The turret turns on a robot's waist and carries the shoulder. Datum: the shoulder's level axis, and the middle plane across it. 40 a year.

Below, at 190 mm, it stands on a 262 mm ring: spigot 160 mm, seven M6 and an 8 mm dowel on 116 mm radius.

The upper arm swings between two cheeks, from 103° forward to 122° back. Its hub is 180 mm round and 140 mm wide. On one side comes a gear with a 142 mm flange seated 85 mm from the middle, on the other a stub axle with the same seat; both pass a 122 mm bore and use M5 screws on 132 mm, twelve for the gear and four for the stub. The gear's peak is 450 N·m.

The motor, 80 mm square and 158 mm long with its plug, lies 142.3 mm below the axis and needs 3 mm of travel for its belt. Two urethane bars, 20 × 144 × 13 mm, end the swing and take 39 J each.

The motor's plate, 116 × 80 × 5 mm, seats 95 mm from the middle on four M5, 100 × 44 mm apart. A cover closes each cheek, on a rim 107 mm from the middle with seven M3. The arm's cables rise through the ring and the far cheek's window to the stub axle, and a clip on one M4 holds them. A red plate, 108 × 50 × 3 mm, is glued into the back.

Two cheeks, a motor room and a round foot in one stiff piece call for a casting: A356-T6, sand-cast on two cores, one for the gap between the cheeks and one for the motor room.

The cheeks stand 146 mm apart, 3 mm clear of the hub each side. Between inner face and seat 12 mm of metal remain, so the M5 threads are 2.4 diameters long. At 450 N·m each of the gear's twelve screws has to hold 450 / 0.066 / 12 = 570 N by friction.

The motor lies across the box under the gap, so nothing sticks out behind. Its window is milled to 83 mm square, which gives the belt its 3 mm.

The stop bars lie in 12 mm deep rebates at the edges of the gap's floor, where the arm's shank comes down. The metal under them takes the blow.

The foot is 14 mm thick at its rim and rises inward at 19°, which makes room for the M6 threads.

The part in FreeCAD (millimetres):

```python
"""Turret. The origin lies on the shoulder's axis in the middle plane; z runs along the axis toward the gear, y up and x forward."""

import math

import FreeCAD as App
import Part
from FreeCAD import Vector

PITCH = {2: 0.4, 3: 0.5, 4: 0.7, 5: 0.8, 6: 1, 8: 1.25, 10: 1.5, 12: 1.75}
DRILL_POINT, LEAD_IN = 140, 0.5
FIT = 0.04
MILLED_FIT = 0.18
LARGEST_BORED = 100
DRAFT = 1.1
POCKET_DRAFT = 2
STOCK = 2.5
CAST_WALL = 5
CAST_ROUND = 4
SKIRT, COVER_WALL, COVER_PLAY = 6, 2, 0.9
RIM_INSET, SCREW_INSET, ROOM_INSET = COVER_WALL + COVER_PLAY, 7, 11
WITNESS = (2.5, 1)  # a drilled dot on each side of a joint
GEAR_FLANGE, GEAR_PCD, GEAR_M, GEAR_N, GEAR_SEAL = 142, 132, 5, 12, 122
MOTOR_SIDE, MOTOR_Z = 80, 10
BELT_PITCH, BELT_BIG, BELT_SMALL, BELT_LENGTH = 5, 40, 30, 460
STUB_SCREWS = 4
TENSION = 3
FORK_INNER, FORK_SEAT, FORK_RIM, FORK_MARGIN = 73, 85, 107, 8
RING_D = 262
RING_SPIGOT = 160
RING_SCREW_R, RING_SCREW_ANGLES, RING_DOWEL_ANGLE, RING_DOWEL = 116, (-25, -12.5, 12.5, 25, 155, 180, 205), 167.5, 8
SHOULDER_MARK = 150  # angle
TURRET_R, TURRET_FOOT, TURRET_FLOOR, TURRET_DISC, TURRET_SLOPE = 92, 190, 95, 14, 19
TURRET_LIP, TURRET_BOX, TURRET_ROOM = 6, 84, (-185.5, -99)  # half of the motor room, its floor and its roof
SHOULDER_BUFFER = (20, 144, 13)
SHOULDER_BUFFER_X = 81
SHOULDER_BUFFER_SCREWS = [(0, -40), (0, 40)]
REBATE_DEPTH, REBATE_PLAY, REBATE_WALL = 12, 1, 7
RED_PLATE, RED_Y = (108, 50, 3), -135
SHOULDER_COVER_R = 90
SHOULDER_COVER_FOOT = 189
SHOULDER_PLATE, SHOULDER_PLATE_SCREWS = (116, 80, 6), [(x, y) for x in (-50, 50) for y in (-22, 22)]
CLIP_BORE, CLIP_X, CLIP_Y = 15, 0, -90
CLIP_TAB = 9


def tan(angle):
    return math.tan(math.radians(angle))


def polar(r, angle):
    return r * math.cos(math.radians(angle)), r * math.sin(math.radians(angle))


def gear_seat(d):
    """For a bought gear's h7 pilot; a seat that is milled needs more room than a bored one."""
    return d + (MILLED_FIT - FIT) * (d > LARGEST_BORED)


def bolt_circle(pcd, count):
    return [polar(pcd / 2, (180 + 360 * i) / count) for i in range(count)]


def pos(x, y, z=0):
    return App.Placement(Vector(x, y, z), App.Rotation())


def on(frame, points, z=0):
    """Places on a face, with z pointing out of it."""
    return [frame * pos(x, y, z) for x, y in points]


HERE, FAR = App.Placement(), App.Placement(Vector(), App.Rotation(Vector(0, 1, 0), 180))
UP, DOWN = App.Rotation(Vector(1, 0, 0), -90), App.Rotation(Vector(1, 0, 0), 90)


def polygon(points):
    """Corners are (x, y) or (x, y, radius)."""
    corners = [Vector(p[0], p[1], 0) for p in points]
    count = len(points)
    bends = []
    for i, corner in enumerate(corners):
        r = points[i][2] if len(points[i]) == 3 else 0
        if not r:
            bends.append((corner, None, corner))
            continue
        before = (corners[i - 1] - corner).normalize()
        after = (corners[(i + 1) % count] - corner).normalize()
        half = before.getAngle(after) / 2
        reach = r / math.tan(half)
        middle = corner + (before + after).normalize() * (r / math.sin(half) - r)
        bends.append((corner + before * reach, middle, corner + after * reach))
    edges = []
    for i, (start, middle, end) in enumerate(bends):
        if middle:
            edges.append(Part.Arc(start, middle, end).toShape())
        edges.append(Part.LineSegment(end, bends[(i + 1) % count][0]).toShape())
    return Part.Wire(edges)


def oblong(width, height, r, at=(0, 0)):
    x, y = at
    w, h = width / 2, height / 2
    return polygon([(x - w, y - h, r), (x + w, y - h, r), (x + w, y + h, r), (x - w, y + h, r)])


def arch(r, foot, corner, z=0):
    """Round about the origin, and straight down to a foot with round corners."""
    side, low, bend = r - corner, corner - foot, corner * math.sqrt(0.5)
    edges = [
        Part.Arc(Vector(r, 0, z), Vector(0, r, z), Vector(-r, 0, z)).toShape(),
        Part.LineSegment(Vector(-r, 0, z), Vector(-r, low, z)).toShape(),
    ]
    if corner:
        edges.append(Part.Arc(Vector(-r, low, z), Vector(-side - bend, low - bend, z), Vector(-side, -foot, z)).toShape())
    edges.append(Part.LineSegment(Vector(-side, -foot, z), Vector(side, -foot, z)).toShape())
    if corner:
        edges.append(Part.Arc(Vector(side, -foot, z), Vector(side + bend, low - bend, z), Vector(r, low, z)).toShape())
    edges.append(Part.LineSegment(Vector(r, low, z), Vector(r, 0, z)).toShape())
    return Part.Wire(edges)


def prism(outline, z0, z1):
    return Part.Face(outline).extrude(Vector(0, 0, z1 - z0)).translated(Vector(0, 0, z0))


def sink(places, profile):
    """One round cutter (r, z) at each place."""
    points = [(0, profile[0][1]), *profile]
    if profile[-1][0]:
        points.append((0, profile[-1][1]))
    wire = Part.makePolygon([Vector(r, 0, z) for r, z in points + points[:1]])
    cutter = Part.Face(wire).revolve(Vector(), Vector(0, 0, 1), 360)
    return [cutter.transformed(place.toMatrix()) for place in places]


def drill(places, d, depth, blind=False):
    return sink(places, [(d / 2, 0), (d / 2, -depth)] + [(0, -depth - d / 2 / tan(DRILL_POINT / 2))] * blind)


def tap(places, m, depth):
    """A blind thread, drilled three pitches deeper."""
    core, deep = round(m - PITCH[m], 1) / 2, depth + 3 * PITCH[m]
    return sink(places, [(m / 2, 0), (m / 2, -depth), (core, -depth), (core, -deep), (0, -deep - core / tan(DRILL_POINT / 2))])


def seat(frame, d, top, bottom, stock=0):
    """A bore with a lead-in, through the stock that stands over its mouth."""
    mouth = [(d / 2 + LEAD_IN, top + stock)] * bool(stock)
    return sink([frame], [*mouth, (d / 2 + LEAD_IN, top), (d / 2, top - LEAD_IN), (d / 2, bottom)])


def witness(place):
    d, depth = WITNESS
    return sink([place], [(d / 2, 1), (d / 2, -depth), (0, -depth - d / 2 / tan(118 / 2))])


def cavity(outline, z0, z1):
    """A part of a core, with round edges."""
    room = prism(outline, z0, z1)
    return room.makeFillet(CAST_ROUND - 1, [e for e in room.Edges if e.BoundBox.ZLength < 0.1])


def recess(pocket, floor):
    """A cast pocket with a filleted floor, in both cheeks."""
    pocket = pocket.makeFillet(CAST_ROUND - 1, [e for e in pocket.Edges if e.BoundBox.ZMax < floor + 0.1])
    return [pocket, pocket.transformed(FAR.toMatrix())]


def centres():
    """The distance between the pulleys that the stock belt gives."""
    big, small = BELT_PITCH * BELT_BIG / (2 * math.pi), BELT_PITCH * BELT_SMALL / (2 * math.pi)
    free = BELT_LENGTH - math.pi * (big + small)
    return round((free + math.sqrt(free**2 - 8 * (big - small) ** 2)) / 4, 1)


PAD_Z = FORK_SEAT + MOTOR_Z
MOTOR_Y = -centres()
SHOULDER_SIDES = (HERE, FAR)
TURRET_BOTTOM = App.Placement(Vector(0, -TURRET_FOOT, 0), DOWN)
TURRET_BACK = App.Placement(Vector(-TURRET_R + STOCK, RED_Y, 0), App.Rotation(Vector(0, 1, 0), -90))
REBATES = [side * App.Placement(Vector(SHOULDER_BUFFER_X, -TURRET_FLOOR - REBATE_DEPTH, 0), UP) for side in SHOULDER_SIDES]
RING_SCREWS = [polar(RING_SCREW_R, a) for a in RING_SCREW_ANGLES]
RING_PIN = polar(RING_SCREW_R, RING_DOWEL_ANGLE)


def on_rim(r, z, angle=0, draft=0):
    turn = App.Placement(Vector(), App.Rotation(Vector(0, 0, 1), angle))
    return turn * App.Placement(Vector(r - abs(z) * tan(draft), 0, z), App.Rotation(Vector(0, 1, 0), 90))


def shoulder_outline(inset):
    return arch(SHOULDER_COVER_R - inset, SHOULDER_COVER_FOOT - inset, 12 - inset)


SHOULDER_SCREWS = [(0, SHOULDER_COVER_R - SCREW_INSET)] + [(side * (SHOULDER_COVER_R - SCREW_INSET), y) for side in (-1, 1) for y in (0, -85, -178)]
SHOULDER_PAD = oblong(SHOULDER_PLATE[0] + 4, SHOULDER_PLATE[1] + TENSION, 7.5, (0, MOTOR_Y))


def machine_cheek(part, side, gear_screws):
    """Cover rim, gear or stub seat, seal bore and threads of one cheek."""
    skirt = prism(shoulder_outline(-FORK_MARGIN), FORK_RIM - SKIRT, FORK_RIM + 2 * STOCK)
    skirt = skirt.cut(prism(shoulder_outline(RIM_INSET), FORK_RIM - SKIRT, FORK_RIM))
    part = part.cut(skirt.transformed(side.toMatrix()))
    part = part.cut(seat(side, gear_seat(GEAR_FLANGE), FORK_SEAT + STOCK, FORK_SEAT, stock=STOCK))
    part = part.cut(seat(side, GEAR_SEAL, FORK_SEAT, FORK_INNER))
    part = part.cut(drill(on(side, gear_screws, FORK_SEAT), GEAR_M, FORK_SEAT - FORK_INNER))
    return part.cut(tap(on(side, SHOULDER_SCREWS, FORK_RIM), 3, 7))


def motor_window(stock=0):
    """On the gear's side it is cored with stock and milled, so that the motor has its whole travel."""
    return oblong(MOTOR_SIDE + TENSION - 2 * stock, MOTOR_SIDE + TENSION - 2 * stock, 7.5, (0, MOTOR_Y))


def turret_block():
    half, foot = FORK_RIM + STOCK, TURRET_FOOT + STOCK + 2
    top, r = TURRET_DISC - TURRET_FOOT, RING_D / 2 - 1
    profile = polygon([(0, -foot), (r, -foot), (r, top, CAST_ROUND), (0, top + r * tan(TURRET_SLOPE))])
    disc_foot = Part.Face(profile).revolve(Vector(), Vector(0, 1, 0), 360)
    deep = FORK_RIM - SKIRT - 2
    disc_foot = disc_foot.common(Part.makeBox(4 * r, 4 * r, 2 * deep, Vector(-2 * r, -2 * r, -deep)))

    # The cheeks taper from the parting both ways
    cheek = Part.makeLoft([arch(TURRET_R, foot, 0), arch(TURRET_R - half * tan(DRAFT), foot, 0, half)], True, True)
    block = cheek.fuse(cheek.mirror(Vector(), Vector(0, 0, 1))).removeSplitter()
    block = block.fuse(disc_foot).removeSplitter()
    block = block.makeFillet(CAST_ROUND, [
        e for e in block.Edges
        if top < e.CenterOfMass.y < -TURRET_FLOOR - 40 and abs(e.CenterOfMass.x) > TURRET_R - 3
        and e.Length > 30 and e.BoundBox.ZLength > 30 and e.BoundBox.XLength < 5
    ])

    # Belt room and gear room, with draft
    floor = PAD_Z + STOCK
    inset = (half - floor) * tan(POCKET_DRAFT)
    r, foot, corner = SHOULDER_COVER_R - ROOM_INSET, SHOULDER_COVER_FOOT - ROOM_INSET, 14
    pocket = Part.makeLoft([arch(r - inset, foot - inset, corner - inset, floor), arch(r, foot, corner, half)], True, True)
    block = block.cut(recess(pocket, floor))
    floor = FORK_SEAT + STOCK
    r += 0.25
    pocket = Part.makeCone(r - (half - floor) * tan(POCKET_DRAFT), r, half - floor, Vector(0, 0, floor))
    return block.cut(recess(pocket, floor))


def rebate_corner():
    return SHOULDER_BUFFER_X - SHOULDER_BUFFER[0] / 2 - REBATE_PLAY, -TURRET_FLOOR - REBATE_DEPTH


def turret_gap():
    wide, (step, ledge) = RING_D / 2, rebate_corner()
    side = [(step, -TURRET_FLOOR, TURRET_LIP), (step, ledge, CAST_ROUND), (wide, ledge, 10), (wide, wide, 10)]
    return polygon(side + [(-x, y, r) for x, y, r in side[::-1]])


def turret_room():
    (floor, roof), wall, (step, ledge) = TURRET_ROOM, TURRET_R - CAST_WALL - 2, rebate_corner()
    side = [(wall, floor), (wall, ledge - REBATE_WALL), (step - CAST_WALL, ledge - REBATE_WALL), (step - CAST_WALL, roof)]
    return polygon([(x, y, CAST_ROUND) for x, y in side] + [(-x, y, CAST_ROUND) for x, y in side[::-1]])


def turret_cores():
    """The gap between the cheeks with their bores, and the motor room with its windows."""
    deep = FORK_SEAT + STOCK
    gap = cavity(turret_gap(), -FORK_INNER, FORK_INNER)
    gap = gap.fuse(Part.makeCylinder(GEAR_SEAL / 2 - STOCK, 2 * deep, Vector(0, 0, -deep)))
    room = cavity(turret_room(), -TURRET_BOX, TURRET_BOX)
    low = -TURRET_FOOT - 10
    room = room.fuse(Part.makeCylinder(RING_SPIGOT / 2 - STOCK, TURRET_ROOM[0] - low, Vector(0, low, 0), Vector(0, 1, 0)))
    for side, stock in zip(SHOULDER_SIDES, (STOCK, 0)):
        room = room.fuse(prism(motor_window(stock), 0, FORK_RIM + STOCK).transformed(side.toMatrix()))
    return gap, room


def red_recess():
    return oblong(RED_PLATE[0] + 0.6, RED_PLATE[1] + 0.6, 3.3)


def spread(frames, points, z=0):
    return [place for frame in frames for place in on(frame, points, z)]


turret = turret_block()
for core in turret_cores():
    turret = turret.cut(core)
for side, count in zip(SHOULDER_SIDES, (GEAR_N, STUB_SCREWS)):
    turret = machine_cheek(turret, side, bolt_circle(GEAR_PCD, count))
turret = turret.cut(prism(SHOULDER_PAD, PAD_Z, FORK_RIM))
turret = turret.cut(prism(motor_window(), TURRET_BOX - CAST_ROUND, PAD_Z))
turret = turret.cut(drill(on(pos(0, MOTOR_Y), SHOULDER_PLATE_SCREWS, PAD_Z), 5, PAD_Z - TURRET_BOX))
# The cable clip's post stands on the floor of the far cheek's pocket
turret = turret.cut(tap([FAR * pos(CLIP_X + CLIP_BORE / 2 + CLIP_TAB, CLIP_Y, PAD_Z + STOCK)], 4, 8))
turret = turret.cut(Part.makeBox(RING_D + 20, 10, RING_D, Vector(-RING_D / 2 - 10, -TURRET_FOOT - 10, -RING_D / 2)))
turret = turret.cut(seat(TURRET_BOTTOM, RING_SPIGOT, 0, -CAST_WALL - 1))
turret = turret.cut(tap(on(TURRET_BOTTOM, [(x, -y) for x, y in RING_SCREWS]), 6, 12))
turret = turret.cut(drill(on(TURRET_BOTTOM, [(RING_PIN[0], -RING_PIN[1])]), RING_DOWEL, 10, blind=True))
turret = turret.cut(prism(red_recess(), 0, 5).transformed(TURRET_BACK.toMatrix()))
turret = turret.cut(drill(spread(REBATES, SHOULDER_BUFFER_SCREWS), 4, REBATE_WALL + 1))
turret = turret.cut(witness(on_rim(TURRET_R, FORK_INNER + 4, SHOULDER_MARK, DRAFT)))

result = turret.removeSplitter()
Part.show(result)
```
